A wheeled ball launcher weighing 21 kg full is dragged across courts, gravel and kerbs, and left in the sun. Its tyre sits on a glass-filled nylon rim, 85 mm across and 24 mm wide, with a rib 2 mm high and 3 mm wide round the middle. The axle's centre stands 60 mm above the ground, and the wheel arch has a radius of 64 mm about it. Each tyre carries about 100 N and must stay on when it is dragged sideways.

Sun and weather point to EPDM, which ages slowly outdoors. The tyre is moulded directly onto the primed rim. It is bonded there, and it also closes round the rim's rib, so a sideways drag has to shear rubber and not just peel a joint.

The axle's height sets the outside at 120 mm, which leaves 4 mm to the arch. That gives 17.5 mm of solid rubber to soften kerbs, with nothing to puncture.

The shoulders are rounded to 7 mm, so a flat tread 10 mm wide runs on hard ground. The round edges let the wheel slew without digging in.

Each flank has 24 radial grooves, 2 mm wide and 1.5 mm deep. They run out in the shoulder, short of the tread, which stays smooth.

CAD program (build123d, mm):

```python
"""Tyre."""

from build123d import *

RIM_KEY = 2
TYRE_D, TYRE_W, TYRE_GROOVES = 120, 24, 24
RIM_D = 85


def shape(*corners):
    """A face through corners (x, y) or (x, y, radius)."""
    with BuildSketch(mode=Mode.PRIVATE) as sketch:
        Polygon(*(c[:2] for c in corners), align=None)
        for *at, radius in (c for c in corners if len(c) == 3 and c[2]):
            fillet(sketch.vertices().sort_by_distance((*at, 0))[0], radius)
    face = sketch.sketch_local.face()
    return face if face.normal_at().Z > 0 else -face


def turned(*corners):
    """A solid of revolution about z through corners (r, z) or (r, z, radius)."""
    return Solid.revolve(Plane.XZ * shape(*corners), 360, Axis.Z)


def keyed_rim(r, mid, half, draft):
    """The face between a wheel's core and its rubber: drafted both ways, with a rib that keys the rubber on."""
    return [(r - draft, mid - half), (r, mid - 1.5), (r + RIM_KEY, mid - 1.4), (r + RIM_KEY, mid + 1.4), (r, mid + 1.5), (r - draft, mid + half)]


rim, r = RIM_D / 2, TYRE_D / 2
with BuildPart() as tyre:
    add(turned(*keyed_rim(rim, TYRE_W / 2, TYRE_W / 2, 0.2), (r, TYRE_W, 7), (r, 0, 7)))
    for z in (0, TYRE_W):
        with Locations((0, 0, z)):
            with PolarLocations((rim + r + 4) / 2, TYRE_GROOVES):
                Box(r - rim - 2, 2, 3, mode=Mode.SUBTRACT)

result = tyre.part
```
